Each rotor of a toy quadcopter has a geared drive, and this part holds it together at an arm's tip. Datum: the rotor axis; z grows toward the feet; "inboard" is toward the craft's centre.

- Motor, 8.5 x 20 mm, 13.4 inboard, face at z 17.8, pinion 4.1 across toward the rotor. It is pushed in last, from the feet's side, and must come out again. The teeth allow 0.1 mm of error in the centres.
- Wheel, 23.9 across, at z 14.6 to 16.5; it needs a guard.
- Two bearings, 6 x 2 mm, at z 17.7 and 26.
- The arm's socket: z 27.4 to 37.8 round the motor, bore 10.5 at z 35.5, widening 0.8° a side toward the rotor, with a 3.5 slot inward, closed at z 30.4, to a 1.6 screw 21.4 inboard, and a 6.7 gap outward.
- A light cover's hook, 2.6 wide, catches a bar at z 42.4, 6.65 inboard.
- Rotor guards can be added: two 1.4 screws, one 5.2 to each side of the axis across the arm, enter at z 28 from the feet's side.
- Loads: 0.47 N thrust; 10 N knocks at z 6.3.
- Damp air; 400,000 a year; straight-opening tools.

Gear centres come first. Motor and bearings sit in one moulding, and it is glass-filled nylon: a plastic that swells 1% when damp would shift 13.4 mm by 0.13, more than the teeth allow.

The motor's sleeve is also the mount. Its outside, 10.4 mm at the end, fills the arm's socket over 8.1 mm and takes the knocks there. A fin beside it carries the screw.

Inside, the seat is 8.6 mm with six small ribs. They guide the motor all the way but grip it, 0.1 mm tight, only over the last 1.6 mm, when the teeth are already in mesh. The bearings sit on similar ribs at both ends of an 8 mm tower. The shoulder behind the far one takes the thrust.

A ring 29 mm across and 4.6 high guards the wheel, tied to the tower by five spokes. Two ribs rise from the sleeve's side to the hook's bar. The tool's core reaches up between them, so the bar needs no side core.

CAD program (FreeCAD, mm):

```python
"""Pod."""

import math
import FreeCAD as App
import Part
from FreeCAD import Vector

AXIS_R = 118.8  # centre to each rotor axis
PILOT_16 = 1.25
PILOT_14 = 1.1
MODULE = 0.3
PINION_TEETH = 11
GEAR_TEETH = 78
CENTRES = MODULE * (PINION_TEETH + GEAR_TEETH) / 2 + 0.05
MOTOR_R = AXIS_R - CENTRES
POD_SCREW_R = 97.4
POD_PAD_Z = 30.4
CAP_Z = 44
RING_R, RING_BORE_R, RING_LIP_R, RING_Z, SPOKE_Z, RING_TOP_Z = 14.5, 13.3, 11.5, 14.4, 17.7, 19
SPOKE_ANGLES, SPOKE_W, SPOKE_RISE = (0, 54, -54, 110, -110), 1.2, 2
TOWER_D, TOWER_Z, TOWER_TOP_Z = 8, SPOKE_Z, 28
TOWER_BORE = 5.1
GUARD_POST_Y, GUARD_POST_D = 5.2, 2.9
SLEEVE_D, SLEEVE_TOP_Z, SLEEVE_DRAFT = 10.4, 35.5, 0.8
SLEEVE_FLOOR_Z, PINION_HOLE = 16.9, 5.6
WEB_Y, WEB_W, WEB_Z = 2.35, 1.3, 21
BLEND_OUTLINE = ((-8.6, 10.9), (-16, 4.6), (-13, 4.6), (-11.7, 6.3))  # the ring runs out into the motor sleeve
LATCH_X, LATCH_L, LATCH_Z = -6.65, 1.7, 42.4
FIN_W, FIN_Z, FIN_DRAFT = 3.4, 21, 1
MOTOR_D = 8.5
MOTOR_Z = 17.8
MOTOR_SEAT_L = 1.6
BEARING_D = 6
BEARING_H = 2
CRUSH_RIBS, CRUSH_RIB_R, SEAT_PLAY = 6, 0.35, 0.1  # sharp ribs in seats that are otherwise loose
MOTOR_CRUSH = 0.1  # the ribs guide the motor, and grip it only once its teeth are in mesh; a push on the pinion frees it
BEARING_CRUSH = 0.06  # the ribs only centre the bearings, which are shut in between the tower's shoulders, the head of the rotor's shaft and the gear
BEARING_ZS = (TOWER_Z, TOWER_TOP_Z - BEARING_H)
ORIGIN, UP = Vector(0, 0, 0), Vector(0, 0, 1)


def tan(degrees):
    return math.tan(math.radians(degrees))


def polygon(points):
    """A closed wire through the points."""
    return Part.makePolygon(points + points[:1])


def rectangle(x, y, z, length, width):
    """A level rectangle centred on (x, y, z)."""
    dx, dy = length / 2, width / 2
    return polygon([Vector(x - dx, y - dy, z), Vector(x + dx, y - dy, z), Vector(x + dx, y + dy, z), Vector(x - dx, y + dy, z)])


def post(x, y, z0, z1, d0, d1=None):
    """An upright cylinder, or a cone from d0 at z0 to d1 at z1."""
    where = Vector(x, y, z0)
    if d1 is None:
        return Part.makeCylinder(d0 / 2, z1 - z0, where)
    return Part.makeCone(d0 / 2, d1 / 2, z1 - z0, where)


def frustum(x, y, z0, z1, lower, upper):
    """An upright block whose (length, width) changes from lower at z0 to upper at z1."""
    return Part.makeLoft([rectangle(x, y, z0, *lower), rectangle(x, y, z1, *upper)], True, True)


def turned(points):
    """The solid of revolution of a (radius, z) outline."""
    return Part.Face(polygon([Vector(r, 0, z) for r, z in points])).revolve(ORIGIN, UP, 360)


def rounding(before, corner, after, radius):
    """Start, middle and end of the arc that rounds a corner."""
    u, v = (before - corner).normalize(), (after - corner).normalize()
    half = u.getAngle(v) / 2
    inward = (u + v).normalize()
    reach = radius / math.tan(half)
    middle = corner + inward * (radius / math.sin(half) - radius)
    return corner + u * reach, middle, corner + v * reach


def ring_guard():
    p = [Vector(r, 0, z) for r, z in ((RING_BORE_R, RING_Z), (RING_R, RING_Z), (RING_R - 0.25, RING_TOP_Z), (RING_LIP_R + 0.1, RING_TOP_Z), (RING_LIP_R, SPOKE_Z), (RING_BORE_R - 0.15, SPOKE_Z))]
    outer = rounding(p[1], p[2], p[3], 2.2)
    inner = rounding(p[4], p[5], p[0], 1)
    edges = Part.makePolygon([p[0], p[1], outer[0]]).Edges
    edges.append(Part.Arc(*outer).toShape())
    edges += Part.makePolygon([outer[2], p[3], p[4], inner[0]]).Edges
    edges.append(Part.Arc(*inner).toShape())
    edges.append(Part.makeLine(inner[2], p[0]))
    return Part.Face(Part.Wire(edges)).revolve(ORIGIN, UP, 360)


def fin_body(grown, z0, z1):
    """The pod's fin between two heights, grown all round."""
    slots = []
    for z in (z0, z1):
        r = FIN_W / 2 + grown + (POD_PAD_Z - z) * tan(FIN_DRAFT)
        a, b = Vector(POD_SCREW_R, -r, z), Vector(MOTOR_R, -r, z)
        c, d = Vector(MOTOR_R, r, z), Vector(POD_SCREW_R, r, z)
        slots.append(Part.Wire([
            Part.LineSegment(a, b).toShape(),
            Part.Arc(b, Vector(MOTOR_R + r, 0, z), c).toShape(),
            Part.LineSegment(c, d).toShape(),
            Part.Arc(d, Vector(POD_SCREW_R - r, 0, z), a).toShape(),
        ]))
    return Part.makeLoft(slots, True, True)


def sleeve_d(z):
    return SLEEVE_D + 2 * (SLEEVE_TOP_Z - z) * tan(SLEEVE_DRAFT)


def under_pod():
    """What lies below the pod's lower edge, which rises along the fin."""
    start, end = -CENTRES - 5.4, POD_SCREW_R - AXIS_R - FIN_W / 2 - 0.4
    outline = ((-40, 0), (40, 0), (40, RING_Z), (start, RING_Z), (end, FIN_Z), (-40, FIN_Z))
    return Part.Face(polygon([Vector(x, -40, z) for x, z in outline])).extrude(Vector(0, 80, 0))


def latch_slot():
    """The way between the pod's two ribs, from the gear's room up to the latch bar."""
    sections = []
    for z, x0, x1, width in ((RING_Z, -7.95, -4.9, 2 * WEB_Y - WEB_W + 0.1), (LATCH_Z, LATCH_X - LATCH_L / 2 - 0.1, LATCH_X + LATCH_L / 2 + 0.1, 2 * WEB_Y - WEB_W - 0.45)):
        sections.append(rectangle((x0 + x1) / 2, 0, z, x1 - x0, width))
    return Part.makeLoft(sections, True, True)


def crush_ribs(d, rows):
    """Sharp ribs round a seat for diameter d; rows give, at each z, how tight they are on the diameter."""
    x = d / 2 + CRUSH_RIB_R
    sections = []
    for z, tight in rows:
        r = CRUSH_RIB_R + tight / 2
        sections.append(polygon([Vector(x + r, 0, z), Vector(x, r, z), Vector(x - r, 0, z), Vector(x, -r, z)]))
    rib = Part.makeLoft(sections, True, True)
    return [rib.rotated(ORIGIN, UP, 30 + i * 360 / CRUSH_RIBS) for i in range(CRUSH_RIBS)]


def spoke():
    sections = []
    for x, rise in ((TOWER_D / 2 - 0.6, SPOKE_RISE), (RING_LIP_R + 0.5, -0.1)):
        outline = ((-SPOKE_W / 2, SPOKE_Z), (SPOKE_W / 2, SPOKE_Z), (SPOKE_W / 2 - 0.1, RING_TOP_Z + rise), (0.1 - SPOKE_W / 2, RING_TOP_Z + rise))
        sections.append(polygon([Vector(x, y, z) for y, z in outline]))
    return Part.makeLoft(sections, True, True)


def make_pod():
    screw_x, rib_w = POD_SCREW_R - AXIS_R, 2 * WEB_Y + WEB_W
    # Ring guard
    pod = ring_guard()
    # Motor sleeve, with the fin that carries the arm
    pod = pod.fuse(post(-CENTRES, 0, RING_Z, SLEEVE_TOP_Z, sleeve_d(RING_Z), SLEEVE_D))
    pod = pod.fuse(fin_body(0, RING_Z, POD_PAD_Z).translated(Vector(-AXIS_R, 0, 0)))
    for side in (1, -1):
        blend = Part.Face(polygon([Vector(x, side * y, RING_Z) for x, y in BLEND_OUTLINE]))
        pod = pod.fuse(blend.extrude(Vector(0, 0, SLEEVE_FLOOR_Z - RING_Z)))
    pod = pod.cut(post(0, 0, RING_Z, SLEEVE_FLOOR_Z, 2 * RING_BORE_R, 2 * RING_BORE_R - 0.2))
    pod = pod.cut(post(-CENTRES, 0, RING_Z, SLEEVE_FLOOR_Z, MOTOR_D + 0.3, MOTOR_D + 0.1))
    # Bearing tower, posts for rotor guards, spokes and webs
    pod = pod.fuse(post(0, 0, TOWER_Z, TOWER_TOP_Z, TOWER_D + 0.35, TOWER_D))
    for side in (1, -1):
        pod = pod.fuse(post(0, side * GUARD_POST_Y, SPOKE_Z, TOWER_TOP_Z, GUARD_POST_D + 0.3, GUARD_POST_D))
    for angle in SPOKE_ANGLES:
        pod = pod.fuse(spoke().rotated(ORIGIN, UP, angle))
    for side in (1, -1):
        pod = pod.fuse(frustum(-6.2, side * WEB_Y, SPOKE_Z, WEB_Z, (8, WEB_W + 0.7), (8, WEB_W + 0.5)))
    # Two ribs that rise to the latch bar for the light cover
    pod = pod.fuse(frustum(-8, 0, SPOKE_Z, SLEEVE_TOP_Z, (5.4, rib_w + 0.8), (4.9, rib_w + 0.3)))
    pod = pod.fuse(frustum(LATCH_X, 0, SLEEVE_TOP_Z, CAP_Z, (LATCH_L + 0.3, rib_w + 0.3), (LATCH_L, rib_w)))
    pod = pod.cut(latch_slot())
    pod = pod.cut(frustum(-5.6, 0, SPOKE_Z, LATCH_Z, (2.2, 2 * WEB_Y - WEB_W), (0.6, 2 * WEB_Y - WEB_W - 0.45)))
    # Motor seat, bearing seats and screw holes
    seat, bearing = (MOTOR_D + SEAT_PLAY) / 2, (BEARING_D + SEAT_PLAY) / 2
    motor = Vector(-CENTRES, 0, 0)
    pod = pod.cut(turned([(0, RING_Z), (PINION_HOLE / 2, RING_Z), (PINION_HOLE / 2, MOTOR_Z), (seat - 0.03, MOTOR_Z), (seat + 0.1, SLEEVE_TOP_Z - 0.4), (seat + 0.3, SLEEVE_TOP_Z), (0, SLEEVE_TOP_Z)]).translated(motor))
    ribs = crush_ribs(MOTOR_D, ((MOTOR_Z, MOTOR_CRUSH), (MOTOR_Z + MOTOR_SEAT_L, MOTOR_CRUSH), (MOTOR_Z + MOTOR_SEAT_L + 0.6, 0), (SLEEVE_TOP_Z - 1.5, 0), (SLEEVE_TOP_Z - 0.5, -0.5)))
    pod = pod.multiFuse([rib.translated(motor) for rib in ribs])
    pod = pod.cut(turned([(0, TOWER_Z), (bearing + 0.2, TOWER_Z), (bearing + 0.02, TOWER_Z + 0.3), (bearing, TOWER_Z + BEARING_H), (TOWER_BORE / 2, TOWER_Z + BEARING_H), (TOWER_BORE / 2 + 0.1, BEARING_ZS[1]),
                          (bearing, BEARING_ZS[1]), (bearing + 0.02, TOWER_TOP_Z - 0.3), (bearing + 0.2, TOWER_TOP_Z), (0, TOWER_TOP_Z)]))
    for floor, way in ((TOWER_Z + BEARING_H, -1), (BEARING_ZS[1], 1)):
        pod = pod.multiFuse(crush_ribs(BEARING_D, ((floor, BEARING_CRUSH), (floor + way * (BEARING_H - 0.6), BEARING_CRUSH), (floor + way * (BEARING_H - 0.1), -0.5))))
    for y in (GUARD_POST_Y, -GUARD_POST_Y):
        pod = pod.cut(post(0, y, TOWER_TOP_Z - 4, TOWER_TOP_Z, PILOT_14))
        pod = pod.cut(post(0, y, SPOKE_Z, TOWER_TOP_Z - 4.9, 1.6, 1.4))
    pod = pod.cut(post(screw_x, 0, POD_PAD_Z - 5, POD_PAD_Z, PILOT_16))
    pod = pod.cut(post(screw_x, 0, RING_Z, POD_PAD_Z - 6, 2.1, 1.8))
    pod = pod.cut(under_pod())
    return pod.removeSplitter()


result = make_pod()
Part.show(result)
```
